A walking toy bicycle needs a deck that joins its gearmotor to the rear axle and carries the cells. Taking x back from the pedal axis and y from the middle, two blocks support it from below from x = 9 to 24, with screw holes at x = 11.5 and 21.5, y = ±12.5; the axle's bracket hangs below with holes at x = 66.5, y = ±7.5, and puts its load in at x = 61.5. On top lies a cell holder, 58 x 32 mm and centred at x = 35. Its floor is open from x = 9 to 24, 4.4 mm wide at y = ±12.5, over the 3.8 mm heads of the blocks' screws. Its two M2 screws at x = 44 and 54, y = 0, enter from above, though the drive motor lies 1 mm under the deck as far as x = 51.4, and its end boss, lower down, reaches x = 53.5; the toy weighs 1 N, children should be able to move things in 5 mm steps, and 50,000 are made a year.

All the given holes lie on one 5 mm pitch, except the holder's two. So the deck is a flat ABS plate, 60 x 35 x 2.5 mm, with 2.2 mm holes in six rows of twelve. Holes too near the holder's screws are left out, and four slots replace some others.

Strength is no worry. If the whole 1 N came up at the axle, the first free row of holes would see 1 x 35 / 22.7 = 1.5 MPa.

The holder's screws go in from above, and nobody can easily hold a nut under there with the motor in the way. Each nut therefore sits in a hexagon pocket in the underside, 1.3 mm deep and 3.92 mm across. A 4 mm nut presses in and stays while the screw turns. But M2 nuts may measure as little as 3.82 mm, and in a plain pocket such a nut would have 0.1 mm of play and could drop out before the screw catches it. So every other flat of each pocket has a half-round crush rib 0.2 mm high, which leaves 3.72 mm across. The three ribs stand 1.76 mm from the pocket's middle, and even the smallest nut bites 1.91 - 1.76 = 0.15 mm into each.

Every hole and pocket stands square to the plate, so the mould needs no slides.

The model, in CadQuery:

```python
"""Bike plate."""

import math
import cadquery as cq

GRID = 5
HOLE = 2.2  # clears a 2 mm screw
DRAFT = 1
HOLDER_SCREWS = (9, 19)
PLATE_X, PLATE_W, PLATE_T, PLATE_ROWS = (9, 69), 35, 2.5, 6
BIKE_HOLDER_X, NUT_POCKET_AF, NUT_POCKET = 35, 3.92, 1.3  # nuts under the holder
NUT_RIB = 0.2  # height of the crush ribs, which grip even a nut of 3.82 mm


def slab(x, y, root, tip, corner):
    """A drafted block or pocket over the spans x and y at height root, narrowing toward tip."""
    outline = cq.Sketch().rect(x[1] - x[0], y[1] - y[0]).vertices().fillet(corner)
    plane = cq.Plane((sum(x) / 2, sum(y) / 2, root), (1, 0, 0), (0, 0, tip - root))
    return cq.Workplane(plane).placeSketch(outline).extrude(abs(tip - root), taper=DRAFT)


def holes(d, places, depth):
    """Straight holes up from z = 0 at the given places."""
    return cq.Workplane("XY").pushPoints(places).circle(d / 2).extrude(depth)


def span(size, middle=0):
    return middle - size / 2, middle + size / 2


columns = [PLATE_X[0] + GRID * (k + 0.5) for k in range((PLATE_X[1] - PLATE_X[0]) // GRID)]
rows = [GRID * (k - (PLATE_ROWS - 1) / 2) for k in range(PLATE_ROWS)]
windows = [(columns[1], columns[2]), (columns[5], columns[9])]
nuts = [(BIKE_HOLDER_X + x, 0) for x in HOLDER_SCREWS]

plate = slab(PLATE_X, span(PLATE_W), PLATE_T, 0, 1)
grid = [(x, y) for x in columns for y in rows if min(math.dist((x, y), nut) for nut in nuts) > GRID]
plate = plate.cut(holes(HOLE, grid, PLATE_T))
for start, end in windows:
    for side in (-1, 1):
        plate = plate.cut(slab((start - 2, end + 2), span(4, side * rows[4]), 0, PLATE_T, 0.8))
plate = plate.cut(holes(HOLE, nuts, PLATE_T))

# the ribs stand at every other flat
ribs = [
    (x + NUT_POCKET_AF / 2 * math.cos(math.radians(a)), y + NUT_POCKET_AF / 2 * math.sin(math.radians(a)))
    for x, y in nuts
    for a in (90, 210, 330)
]
pockets = (
    cq.Workplane("XY")
    .pushPoints(nuts)
    .polygon(6, NUT_POCKET_AF / math.cos(math.pi / 6))
    .extrude(NUT_POCKET)
    .cut(holes(2 * NUT_RIB, ribs, NUT_POCKET))
)

result = plate.cut(pockets)
```
